The stand of a cement mixer is made in two halves that bolt together at the middle. In each half, this part ties the upright to the bolted joint.

Requirements, measured from the machine's middle:
- It is welded to the upright's inner face at 422.6 mm. That face is flat over a width of 43 mm.
- It is welded to a joint plate whose near face is at 4.8 mm.
- Its centreline is 490 mm below the tilt axis. The drum's mouth sweeps a radius of 417 mm about that axis.
- It carries 130 Nm of bending when the foot stands on its inner edge, and 90 Nm of twist when the locked drum pulls to one side.
- The two halves together should twist by less than 1 degree.
- Rain and slurry; 6,000 a year.

Twist decides the section. A closed round tube is stiff in torsion, while an open channel is not: slit along its length, this same tube would be some 290 times softer.

I take stock tube, 41.275 mm in diameter with a 2 mm wall, in S235. Under 90 Nm the two halves, 836 mm together, turn by 90,000 × 836 / (80,000 × 95,400) = 0.0099 rad, or 0.6 degrees. Bending gives 130,000 / 2,310 = 56 MPa.

The diameter just fits the upright's 43 mm flat, so the sawn end meets it all round. The tube's top stays 52 mm clear of the drum's sweep.

Both ends are sawn square, at a length of 417.8 mm. There are no holes or notches, so it can go into the welding jig either way round. Powder coat follows welding.

The model, in CadQuery:

```python
"""Cross tube, lying along z: z = 0 is its end at the joint plate, 4.76 mm from the machine's middle, and z points to the upright."""

import cadquery as cq

PLATE = 4.76
POST = 50.8
POST_X = 448
POST_IN = POST_X - POST / 2
CROSS_D = 41.275
CROSS_WALL = 2
outside = CROSS_D
bore = CROSS_D - 2 * CROSS_WALL
length = POST_IN - PLATE

result = cq.Workplane("XY").circle(outside / 2).circle(bore / 2).extrude(length)
```
